This piece closes the back of the motor room in a hollow robot joint and carries the motor shaft's rear bearing. Heights count from the housing's seat face, away from the rotor; angles from the motor leads.
- Housing: bore Ø82 H7; four M4 threads on Ø96 at 75, 165, 195 and 285°; room Ø108 above the face.
- Bearing Ø37 × 7, from −4.5 to 2.5, its seat in line with the flange's locating rim within Ø0.02. A wave washer, 0.6 high as fitted, presses it from above.
- A turning spring, Ø28.6, rises from the bearing's inner ring.
- Motor windings between Ø65 and Ø81 reach up to −2.5.
- Three Ø2.2 leads rise at radius 37.
- Four M3 posts stand at height 6.5 on Ø86, at 45° and every 90°.
- A hardened brake bush, Ø8 × 8, from −0.5 to 7.5, at radius 26.5 and 270°; 53 N sideways.
- 6,000 a year.

The bearing must run true to the housing's bore, so I turn the piece from 6061-T6 and cut both seats from the rotor's side in one chucking. The locating rim is Ø81.99 and 1.5 deep, which leaves 0.01 to 0.067 mm play with the rim to h6, so this fit alone lets the bearing sit up to 0.034 mm off the bore's axis. The rim stays 1 mm off the windings.

The bearing lies lower than that rim. A Ø43 boss, 3 mm long, reaches down to it inside the windings, with 3 mm of wall round the seat. The seat is 7.6 deep: 7 for the bearing and 0.6 for the washer. The ledge behind it opens to Ø30, so the turning spring passes with 0.7 mm a side.

The disc is 6.5 thick, which puts the posts at their height. With the rim there are 8 mm of metal at the brake bush, so its press hole can be 7 deep and still keep a floor. A milled slot, 16 wide from radius 33.5 outward, lets the leads rise and bend away.

CAD program (CadQuery, mm):

```python
"""Large rear flange. The housing's seat face, the brief's height 0, lies at z = 21.5; +z points away from the rotor, +x to the motor leads."""

import math
import cadquery as cq

LEAD_IN = 0.4
REGISTER = 0.005  # play a side of the gear and both bearing flanges in the housing, which keeps the motor shaft on the gear's axis
CLEAR = 4.5  # M4
TAP = 3  # M3

barrel_r = 58
post_r = 43
post_angles = (45, 135, 225, 315)
way = 18  # width of the wire way
rear_bearing = (25, 37, 7)
rear_boss = 3  # sets that bearing toward the rotor, which gives the clutch spring its length
stator_r = 42.5
stator_bore = 31.5
wall = 3.5
deck = 21.5  # seat of the rear flange
deck_bore = 41
deck_screw_r = 48
deck_angles = (75, 165, 195, 285)
pin_angle = 270
encoder_r = 20.5

REAR_FLANGE, REAR_SPIGOT = 6.5, 1.5
PRELOAD_GAP = 0.6
PIN_SLEEVE, SLEEVE_SINK = (8, 8), 7  # drill bush DIN 179
SOLENOID = (10, 12, 11)

rear_face = deck - REAR_SPIGOT
rear_seat = rear_face - rear_boss
floor = deck + REAR_FLANGE
pin_r = encoder_r + SOLENOID[0] / 2 + 1
lead_r = (stator_r + stator_bore) / 2


def polar(r, angle):
    return r * math.cos(math.radians(angle)), r * math.sin(math.radians(angle))


def around(r, angles):
    return [polar(r, a) for a in angles]


bore, outer, width = rear_bearing
r, spigot, mouth = barrel_r - wall - 1, deck_bore - REGISTER, bore / 2 + 2.5
ledge = rear_seat + width + PRELOAD_GAP
seat_r, boss_r = outer / 2, outer / 2 + 3

# half section of (r, z)
profile = [
    (seat_r, rear_seat + LEAD_IN),
    (seat_r + LEAD_IN, rear_seat),
    (boss_r - LEAD_IN, rear_seat),
    (boss_r, rear_seat + LEAD_IN),
    (boss_r, rear_face),
    (spigot - LEAD_IN, rear_face),
    (spigot, rear_face + LEAD_IN),
    (spigot, deck),
    (r - LEAD_IN, deck),
    (r, deck + LEAD_IN),
    (r, floor - LEAD_IN),
    (r - LEAD_IN, floor),
    (mouth, floor),
    (mouth, ledge),
    (seat_r, ledge),
]

notch_start = lead_r - 3.5
wire_notch = (
    cq.Workplane("XY")
    .box(barrel_r + 4 - notch_start, way - 2, floor + 1, centered=(False, True, False))
    .edges("|Z and <X")
    .fillet(3.5)
    .translate((notch_start, 0, 0))
)

result = (
    cq.Workplane("XZ")
    .polyline(profile)
    .close()
    .revolve(360, (0, 0, 0), (0, 1, 0))
    .cut(wire_notch)
    .copyWorkplane(cq.Workplane("XY", origin=(0, 0, floor)))
    .pushPoints(around(deck_screw_r, deck_angles))
    .hole(CLEAR)
    .pushPoints(around(post_r, post_angles))
    .hole(TAP)
    .pushPoints([polar(pin_r, pin_angle)])
    .hole(PIN_SLEEVE[0], SLEEVE_SINK)
)
```
